- Carries the plastic guide of the moving stem on the end of a vacuum switching tube.
- The tube ends in a cup of stainless steel 304L with a flat floor only 1 mm thick and a central hole of 34 mm. The seat joins the floor's outer face (z = 0, measured away from the tube) before the tube is sealed in a brazing furnace.
- Inside the cup, a bellows of 35 mm inside diameter is brazed round the same hole.
- The guide is fitted cold, afterwards. Its barrel, 29.8 mm in diameter, passes through into the bellows. Its flange is 3 mm thick and takes two M4 screws, 21 mm either side of the axis, which reach 4 mm beyond it.
- Guide and stem must be coaxial with the tube.
- Room: a moving clamp comes up to z = 18; flange and screw heads need 7.1 mm of that.
- 3 per breaker, 6,000 a year.

The cup's floor can't hold the guide's screws: in 1 mm, an M4 thread has less than one and a half turns. A separate ring, 6 mm thick, gives them depth. The screws reach 4 mm into it, nearly six turns, and end 2 mm short of the thin floor. With the guide fitted, the clamp still has about 5 mm to spare.

The ring is turned from hollow stainless bar, 304L like the cup, so both expand alike in the furnace and no joint between different steels is needed. Its bore and spigot are both round the guide's axis, and turning keeps them true to each other.

The spigot fits the 34 mm hole with 0.03 mm of brazing gap all round. It is 1 mm long, so it ends flush inside and stays clear of the bellows. The 30 mm bore takes the guide's barrel with 0.1 mm of play all round. At 52 mm outside, the ring has 5 mm of metal from each screw's axis to its rim.

The part in build123d (millimetres):

```python
"""Guide seat. Here z = 0 is the face that the guide's flange bears on, and z runs toward the tube; the cup's floor lies on z = 6."""

from functools import cache
from build123d import *

SIDES = (-1, 1)
CUP_T = 1
CUP_HOLE = 34
BRAZE_GAP = 0.03
SEAT_D = 52
SEAT_BORE = 30
SEAT_T = 6
GUIDE_SCREW_Y = 21


def half_section(*points):
    """(radius, height) points of a turned piece."""
    with BuildSketch(Plane.XZ) as sketch:
        Polygon(*points, align=None)
    return sketch.sketch


@cache
def make_guide_seat():
    bore, spigot = SEAT_BORE / 2, CUP_HOLE / 2 - BRAZE_GAP
    with BuildPart() as seat:
        revolve(half_section((bore, 0), (SEAT_D / 2, 0), (SEAT_D / 2, SEAT_T), (spigot, SEAT_T), (spigot, SEAT_T + CUP_T), (bore, SEAT_T + CUP_T)), Axis.Z)
        chamfer(seat.edges().group_by(Axis.Z)[0], 0.5)
        with Locations(*[(0, s * GUIDE_SCREW_Y) for s in SIDES]):
            Hole(2)
    return seat.part


result = make_guide_seat()
```
